- Housing of a gravity tap for a laboratory carboy; 20,000 a year.
- Datum: where the horizontal inlet axis crosses the vertical valve axis.
- Outlet: shoulder 41 mm along the inlet. From it a 21.3 mm step stands 2.5 mm, then a 17 × 2.5 O-ring on a 17.7 mm land 3.4 mm wide, then an 18.2 mm nipple to 10 mm.
- Lock nut: 25.6 mm bore; hooks with a 22.3 mm opening pull 14.5 mm behind the inlet's mouth.
- Lever: male thread 25 × 6.5, 1 mm deep, from 13.5 to 31 mm up. A springy leaf, its flat inner face 16.3 mm from the axis, hangs down to 15 mm; it must be stopped after 90°, at the back, 4 mm past centre, with 130 N.
- Stem: O-ring 17 × 2.5 on 17.7 mm, 7.5 mm up; a 16.8 mm nose with a 40° land closes downward, 8.5 mm below; just above it a 14 × 2 O-ring on 14.8 mm, 7.6 mm below, seals on the same cone. Lift 1.6 mm.
- Tubing: 15.9 mm bore, pushed on with 50 N.
- Used from −100 to 70 °C, with water, ethanol and bleach.

One round core should form everything that seals against the stem, so the bores step down from the top: 25 mm thread, 21.8 mm seal bore, then a 40° seat closing to a 12 mm throat. The core unscrews upward. Two splits form the outside and a side core the inlet. The material is PP, which stands 70 °C and all three liquids. It turns brittle near 0 °C, so in the cold the tap must be neither worked nor knocked.

The seal bore leaves 2.05 mm for the stem's 2.5 mm cord, a light squeeze that still turns easily. The inlet's 21.6 mm socket leaves 1.95 mm, a firmer one for a joint that stands still. A 25.3 mm sleeve, 14.5 mm long, gives the nut's hooks a square back to pull on.

The barrel is 32 mm wide, just inside the lever's leaf. Its stop reaches 17.8 mm behind the axis, square in front and ramped behind, so the leaf can snap over it on assembly. At 130 N, about 6.2 mm² of contact sees 21 MPa.

The spout is 16.5 mm with an 18 mm bead, 13% over the tubing's bore.

CAD program (OpenSCAD, mm):

```openscad
// Spigot body.

$fn = 96;
eps = 0.01;
ARC_STEPS = 12;

FLAT_Y = -90;
SHOULDER_S = 23;
NIPPLE_D = 17.7;
NIPPLE_L = 10;
PORT_D = 11;
STEP_L = 2.5;  // the inlet ring is stretched 4% on the nipple, in the groove between this step and this bead
NIPPLE_BEAD = 0.24;
GROOVE_W = 3.4;
PLAY = 0.15;  // a side, in the guides next to the rings
NUT_S = 5.5;
HOOK_Z = 32;
SPIGOT_Y = -154;
BARREL_R = 16;
BARREL_FOOT_R = 13.4;
BARREL_FILLET = 6;
BARREL_EDGE = 1.5;
BARREL_TOP = 30;
BARREL_BELLY = 16;
BARREL_FOOT = -12;
SPOUT_R = 8.25;  // takes 5/8 in (15.9 mm) bore tubing
BEAD_R = 9;
SPOUT_END = -25;
INLET_D = 22;
SLEEVE_D = 25.3;
SOCKET_D = 21.6;  // the socket squeezes the inlet ring 20%
SOCKET_LEAD = 0.6;
MOUTH = FLAT_Y - SHOULDER_S - SPIGOT_Y;
SLEEVE_L = NUT_S + HOOK_Z - SHOULDER_S;
STEM_THREAD = 25;
BARREL_THREAD_Z = 12.5;
BORE_R = 10.9;
BORE_TOP = 11;
THROAT_R = 6;
SEAT_R = 10.6;  // the seat is a cone
SEAT_Z = -10.5;
SEAT_SLOPE = 40;
STOP_R = 17.8;  // the handle stop behind the barrel: square in front, a ramp behind
STOP_Z = 16.5;
STOP_TOP = 21;
STOP_RAMP = 10.5;
TAIL_EDGE = 4;

function point(corner) = [corner[0], corner[1]];
function unit(v) = v / norm(v);
function rise(run, angle) = run * tan(angle);

// Arc of radius r that rounds corner b between its neighbours a and c.
function fillet(a, b, c, r) =
    let (
        u = unit(a - b),
        v = unit(c - b),
        half = acos(u * v) / 2,
        centre = b + unit(u + v) * r / sin(half),
        from = b + u * r / tan(half) - centre,
        to = b + v * r / tan(half) - centre,
        start = atan2(from[1], from[0]),
        sweep = sign(cross(from, to)) * (180 - 2 * half)
    )
    [for (i = [0 : ARC_STEPS])
        let (t = start + sweep * i / ARC_STEPS)
        centre + r * [cos(t), sin(t)]];

// Solid of revolution about Z, through corners [r, z] or [r, z, fillet radius].
module turned(corners) {
    n = len(corners);
    rotate_extrude()
        polygon([
            for (i = [0 : n - 1])
                let (b = point(corners[i]))
                each len(corners[i]) > 2
                    ? fillet(point(corners[(i + n - 1) % n]), b,
                             point(corners[(i + 1) % n]), corners[i][2])
                    : [b]
        ]);
}

// Thread, seal bore and seat, down to the throat.
module barrel_bore() {
    thread = STEM_THREAD / 2;
    turned([
        [0, BARREL_TOP + eps],
        [thread, BARREL_TOP + eps],
        [thread, BARREL_THREAD_Z],
        [BORE_R + 0.6, BARREL_THREAD_Z - 0.3],
        [BORE_R + 0.05, BORE_TOP],
        [BORE_R - 0.05, PORT_D / 2],
        [SEAT_R, SEAT_Z + rise(SEAT_R - THROAT_R, SEAT_SLOPE)],
        [THROAT_R, SEAT_Z],
        [0, SEAT_Z]
    ]);
}

// Lead-in, O-ring socket, room for the nipple, and port; Z runs along the inlet.
module inlet_bore() {
    room = NIPPLE_D / 2 + NIPPLE_BEAD + PLAY;
    socket = SOCKET_D / 2;
    floor_z = MOUTH - STEP_L - GROOVE_W;
    rotate([-90, 0, 0])
        turned([
            [0, 0],
            [PORT_D / 2 - 0.1, 0],
            [PORT_D / 2, BORE_R + 1.5],
            [INLET_D / 2 - 3, BARREL_R - 1],
            [INLET_D / 2 - 2.8, MOUTH - NIPPLE_L - 3],
            [room - 0.05, MOUTH - NIPPLE_L - 0.5],
            [room, floor_z],
            [socket - 0.02, floor_z, 0.3],
            [socket + 0.03, MOUTH - 1.5],
            [socket + SOCKET_LEAD, MOUTH],
            [socket + SOCKET_LEAD, MOUTH + eps],
            [0, MOUTH + eps]
        ]);
}

module inlet() {
    neck = INLET_D / 2;
    sleeve = SLEEVE_D / 2;
    back = MOUTH - SLEEVE_L;
    rotate([-90, 0, 0])
        turned([
            [0, 0],
            [neck, 0],
            [neck, back],
            [sleeve, back],
            [sleeve, MOUTH - 0.5],
            [sleeve - 0.25, MOUTH],
            [0, MOUTH]
        ]);
}

// Barrel, beaded spout, inlet and handle stop, before they are cored.
module spigot_form() {
    turned([
        [0, BARREL_TOP],
        [BARREL_R, BARREL_TOP, BARREL_EDGE],
        [BARREL_R - 0.5, BARREL_BELLY, 150],
        [BARREL_FOOT_R, BARREL_FOOT + 2.5, BARREL_FILLET],
        [SPOUT_R, BARREL_FOOT - 0.5, 1],
        [SPOUT_R, SPOUT_END + 5],
        [BEAD_R + 0.2, SPOUT_END + 2.5, 2],
        [SPOUT_R - 0.3, SPOUT_END],
        [0, SPOUT_END]
    ]);
    inlet();
    face = -TAIL_EDGE;
    translate([0, 0, STOP_Z])
        linear_extrude(STOP_TOP - STOP_Z)
            polygon([
                [0, 0],
                [0, BARREL_R],
                [face, BARREL_R],
                [face, STOP_R],
                [face - 3, STOP_R - 1.2],
                [-STOP_RAMP, STOP_RAMP]
            ]);
}

module spout_bore() {
    turned([
        [0, SEAT_Z + eps],
        [THROAT_R, SEAT_Z + eps],
        [THROAT_R, SEAT_Z],
        [THROAT_R + 0.2, SPOUT_END],
        [THROAT_R + 0.2, SPOUT_END - eps],
        [0, SPOUT_END - eps]
    ]);
}

difference() {
    spigot_form();
    barrel_bore();
    inlet_bore();
    spout_bore();
}
```
